Behind the motor of a robot joint, this lid carries the rotor's rear bearing and the circuit board. Take the case's rear rim as zero, rearward positive, and angles from the cable side. The case is 70.5 mm across, with a 68.3 mm bore, a 9.6 mm wide duct for the leads that reaches out to 39.2 mm radius on the cable side, and nine lugs of 2.5 mm radius with threads on a 75.5 mm circle: M2.5 at 60°, 180° and 300°, which also take the customer's rear bracket, and M2 at the other six. The 15 × 4 mm bearing lies from -2.7 to 1.3 mm, and a wave washer 0.6 mm high behind it pushes with 7 N. The rotor's web arches up to -1.75 mm between 10.7 and 22.6 mm radius, and a sensor under the board's middle reads a magnet in the rotor's end. The board's underside is at 2.9 mm, screwed at 26 mm radius at 30°, 120°, 240° and 330°. A cover of 59.8 mm inside diameter seats at 1.4 mm, with M2 screws at 29 mm radius at 45° and every 90°. At 0° a 13.6 mm wide cable socket stands on the board, from 3.9 mm up, in a window of the cover that is open down to the lid; the lid closes it below the socket. Five leads come through on the cable side, on a plug whose two 3 mm inserts stand up to 2.1 mm at 30° and 330°. Dusty rooms; 20,000 a year.

Most of this lid only spans from the case's rim to the bearing, so it is a 1.4 mm plate, thickened where something seats. It is die-cast in A380. Spigot and bearing seat are then turned in one chucking, because together they set the rotor's centre.

The spigot is 68.26 mm across and leaves 18° open for the leads. The bearing slides in a 15.01 mm seat, so that the wave washer can push it; a 12.6 mm lip backs the washer.

Bosses lift the board to its height. Two of them have tapered pockets for the plug's inserts, which also clock the lid. Three low lands centre the cover. The bracket's screws pass through three raised ears and clamp them onto the case, so the thin plate carries none of the pull. The six M2 heads are countersunk. A 20 mm wide window passes the leads, and four 14 mm openings save about 2 g.

The model, in build123d:

```python
"""Rear housing: z = 23.4 is the case's rear rim, +z points rearward and +x to the cable side."""

import math
from build123d import *

CASE_D = 80.5
BARREL_D = 70.5
LUGS = 9
LUG_R = 2.5
LUG_CIRCLE = CASE_D / 2 - LUG_R
LUG_ANGLES = [(k + 0.5) * 360 / LUGS for k in range(LUGS)]
BLEND_R = 2.1
DUCT_R = 39.2
DUCT_W = 9.6
DUCT_CORNER = 1.8
SEAM_Z = 23.4
REAR_Z = 24.8
EAR_Z = 27.8
EAR_L = 2  # of its flanks
EAR_W = 4.7
EAR_ANGLES = LUG_ANGLES[1::3]
EDGE = 0.2  # edge break
LEAD = 0.3  # lead-in of seats and spigots
DRAFT = 1.5  # of the ears
FLANGE_DRAFT = 4
BOSS_DRAFT = 5  # low bosses and windows
M2 = (2, 0.4, 1.6, 2.2)
M2_5 = (2.5, 0.45, 2.05, 2.8)
DRILL_POINT = 140
RUN_OUT = 3  # pitches that a blind hole is drilled past its thread
NOTCH_ANGLES = [45 + 90 * k for k in range(4)]
SOCKET_W = 13.6  # Amass XT30PW(2+2)-M, without its keying corners
ROTOR_BEARING = (10, 15, 4)  # 6700-2Z
BEARING_SLIP = 0.01  # the rotor's rear bearing slides under the wave washer's preload
CASE_BORE = 68.3
REAR_BEARING_Z = 20.7
HUB_END_Z = REAR_BEARING_Z + ROTOR_BEARING[2]
SPIGOT_Z = 21.8
SPIGOT_BORE = 65.4
SPIGOT_PLAY = 0.04
SPIGOT_GAP = 18  # degrees
SEAT_D = 18
WAVE_H = 0.6
SEAT_END_Z = 26
SEAT_LIP_BORE = 12.6
PAD_D = 4.8  # bosses for M2
PLUG_PAD_D = 5.6  # bosses over the motor plug's inserts
INSERT_PLAY = 0.3
RIM_D = (57, 59.4)
RIM_H = 0.9
RIM_SPAN = 40
LEAD_WINDOW = (16.8, 28.7, 20)  # from x, to x, width
LEAD_WINDOW_R = 2.6
VENT_D = 14
VENT_CIRCLE = 18.8
VENT_ANGLES = (75, 150, 210, 285)
TONGUE_X = (29.4, 31.3)
CASE_SCREW_ANGLES = [a for a in LUG_ANGLES if a not in EAR_ANGLES]
COUNTERSINK_D = 3.9
BOARD_T = 1
BOARD_Z = 26.3
BOARD_TOP = BOARD_Z + BOARD_T
BOARD_SCREW_CIRCLE = 26
PLUG_SCREW_ANGLES = (30, 330)  # these two go through the rear housing and draw the motor plug up against it
TAPPED_PAD_ANGLES = (120, 240)
COVER_SCREW_CIRCLE = 29
SOCKET_PLAY = 0.2
INSERT_D = 3
INSERT_Z = 25.5
ON_BASE = (Align.CENTER, Align.CENTER, Align.MIN)


def polar(radius, angle):
    return radius * math.cos(math.radians(angle)), radius * math.sin(math.radians(angle))


def around(radius, angles, z=0):
    """Places on a circle, each with its x pointing outward."""
    return [Location((*polar(radius, a), z), a) for a in angles]


def slope(length, angle):
    return length * math.tan(math.radians(angle))


def broken(corners):
    """The (diameter, z) points of a profile whose corners (diameter, z[, chamfer]) have their chamfers cut."""
    points = []
    for k, (d, z, *size) in enumerate(corners):
        for other in (corners[k - 1], corners[(k + 1) % len(corners)]) if size else ():
            share = size[0] / math.hypot((other[0] - d) / 2, other[1] - z)
            points.append((d + (other[0] - d) * share, z + (other[1] - z) * share))
        if not size:
            points.append((d, z))
    return points


def half_section(*corners):
    """The sketch that is revolved about Z, from corners (diameter, z[, chamfer])."""
    with BuildSketch(Plane.XZ) as section:
        with BuildLine():
            Polyline([(d / 2, z) for d, z in broken(corners)], close=True)
        make_face()
    return section.sketch


def tapped_section(thread, length, through=False):
    """A countersunk tapped hole that runs from z = 0 toward +z; a blind one ends in its tap drill's point."""
    d, pitch, drill, _ = thread
    mouth = [(0, 0), (d + EDGE, 0), (d, EDGE / 2), (d, length)]
    bottom = length + RUN_OUT * pitch
    return half_section(*mouth, *([(0, length)] if through else [(drill, length), (drill, bottom), (0, bottom + slope(drill / 2, 90 - DRILL_POINT / 2))]))


def tapped_hole(thread, length, through=False):
    with BuildPart() as hole:
        revolve(tapped_section(thread, length, through), Axis.Z)
    return hole.part


def facing_front(places):
    return [place * Rot(180, 0, 0) for place in places]


def case_outline(z, grow=0.0):
    """The barrel with its lugs and the duct for the leads, blended; grow offsets it outward."""
    barrel, lug = BARREL_D / 2 + grow, LUG_R + grow
    with BuildSketch(Plane.XY.offset(z)) as outline:
        with Locations((DUCT_R, 0)):
            Rectangle(DUCT_R, DUCT_W + 2 * grow)
        Circle(DUCT_R + grow, mode=Mode.INTERSECT)
        fillet(outline.vertices().group_by(Axis.X)[-1], DUCT_CORNER + grow)
        with Locations(around(LUG_CIRCLE - LUG_R, LUG_ANGLES)):
            SlotCenterToCenter(2 * LUG_R, 2 * lug)
        Circle(barrel)
        fillet([v for v in outline.vertices() if abs(math.hypot(v.X, v.Y) - barrel) < 1e-4], BLEND_R - grow)
    return outline.sketch


SPIGOT_D = CASE_BORE - SPIGOT_PLAY


def open_spigot(*corners):
    """A ring that leaves the duct open."""
    with BuildPart() as ring:
        revolve(half_section(*corners).rotate(Axis.Z, SPIGOT_GAP / 2), Axis.Z, 360 - SPIGOT_GAP)
    return ring.part


def insert_pockets():
    with BuildPart() as pockets:
        with Locations(around(BOARD_SCREW_CIRCLE, PLUG_SCREW_ANGLES, SEAM_Z)):
            floor, depth = (INSERT_D + INSERT_PLAY) / 2, INSERT_Z - SEAM_Z
            Cone(floor + slope(depth, BOSS_DRAFT), floor, depth, align=ON_BASE)
    return pockets.part


def rear_housing_body():
    """The rear housing without its bearing seat and screw holes."""
    with BuildPart() as body:
        extrude(case_outline(SEAM_Z), REAR_Z - SEAM_Z, taper=FLANGE_DRAFT)
        with BuildSketch(Plane.XY.offset(REAR_Z)):
            with Locations(around(LUG_CIRCLE - EAR_L / 2, EAR_ANGLES)):
                SlotCenterToCenter(EAR_L, EAR_W)
        extrude(amount=EAR_Z - REAR_Z, taper=DRAFT)
        fillet(body.edges().group_by(Axis.Z)[-1], LEAD)
        add(open_spigot((SPIGOT_BORE, SEAM_Z), (SPIGOT_BORE + 2 * slope(SEAM_Z - SPIGOT_Z, BOSS_DRAFT), SPIGOT_Z), (SPIGOT_D, SPIGOT_Z, LEAD), (SPIGOT_D, SEAM_Z)))
        with BuildSketch(Plane.XY.offset(SEAM_Z)):
            Circle(SEAT_D / 2)
            with Locations(around(COVER_SCREW_CIRCLE, NOTCH_ANGLES) + around(BOARD_SCREW_CIRCLE, TAPPED_PAD_ANGLES)):
                Circle(PAD_D / 2)
        extrude(amount=SPIGOT_Z - SEAM_Z, taper=BOSS_DRAFT)
        with BuildSketch(Plane.XY.offset(REAR_Z)):
            Circle(SEAT_D / 2)
        extrude(amount=SEAT_END_Z - REAR_Z, taper=BOSS_DRAFT)
        with BuildSketch(Plane.XY.offset(REAR_Z)):  # the board stands on these
            with Locations(around(BOARD_SCREW_CIRCLE, TAPPED_PAD_ANGLES)):
                Circle(PAD_D / 2)
            with Locations(around(BOARD_SCREW_CIRCLE, PLUG_SCREW_ANGLES)):
                Circle(PLUG_PAD_D / 2)
        extrude(amount=BOARD_Z - REAR_Z, taper=BOSS_DRAFT)
        add(insert_pockets(), mode=Mode.SUBTRACT)  # the plug's inserts clock the housing
        with BuildSketch(Plane.XY.offset(REAR_Z)):  # three lands centre the cover
            for angle in (90, 180, 270):
                SlotArc(Edge.make_circle(sum(RIM_D) / 4, start_angle=angle - RIM_SPAN / 2, end_angle=angle + RIM_SPAN / 2), (RIM_D[1] - RIM_D[0]) / 2)
        extrude(amount=RIM_H, taper=BOSS_DRAFT)
        with BuildSketch(Plane.XY.offset(REAR_Z)):  # the tongue backs the socket and closes the cover's window
            with Locations((sum(TONGUE_X) / 2, 0)):
                RectangleRounded(TONGUE_X[1] - TONGUE_X[0], SOCKET_W, 0.5)
        extrude(amount=BOARD_TOP - SOCKET_PLAY - REAR_Z, taper=BOSS_DRAFT)
        with BuildSketch(Plane.XY.offset(SEAM_Z)):
            with Locations((sum(LEAD_WINDOW[:2]) / 2, 0)):
                RectangleRounded(LEAD_WINDOW[1] - LEAD_WINDOW[0], LEAD_WINDOW[2], LEAD_WINDOW_R)
            with Locations(around(VENT_CIRCLE, VENT_ANGLES)):
                Circle(VENT_D / 2)
        extrude(amount=REAR_Z - SEAM_Z, taper=BOSS_DRAFT, mode=Mode.SUBTRACT)
    return body.part


WAVE_SEAT_Z = HUB_END_Z + WAVE_H
REAR_SEAT_D = ROTOR_BEARING[1] + BEARING_SLIP
REAR_SEAT = [(SEAT_D, SPIGOT_Z), (REAR_SEAT_D, SPIGOT_Z, LEAD), (REAR_SEAT_D, WAVE_SEAT_Z), (SEAT_LIP_BORE, WAVE_SEAT_Z), (SEAT_LIP_BORE, SEAT_END_Z)]

with BuildPart() as housing:
    add(rear_housing_body())
    revolve(half_section(*REAR_SEAT, (0, SEAT_END_Z), (0, SPIGOT_Z)), Axis.Z, mode=Mode.SUBTRACT)
    with Locations(around(LUG_CIRCLE, CASE_SCREW_ANGLES, REAR_Z)):
        CounterSinkHole(M2[3] / 2, COUNTERSINK_D / 2, counter_sink_angle=90)
    with Locations(around(LUG_CIRCLE, EAR_ANGLES, EAR_Z)):  # the rear mounting screws pass the ears and clamp them on the lugs
        Hole(M2_5[3] / 2)
    with Locations(around(BOARD_SCREW_CIRCLE, PLUG_SCREW_ANGLES, BOARD_Z)):
        Hole(M2[3] / 2)
    with Locations(facing_front(around(COVER_SCREW_CIRCLE, NOTCH_ANGLES, REAR_Z) + around(BOARD_SCREW_CIRCLE, TAPPED_PAD_ANGLES, BOARD_Z))):
        add(tapped_hole(M2, BOARD_Z - SPIGOT_Z, through=True), mode=Mode.SUBTRACT)

result = housing.part
```
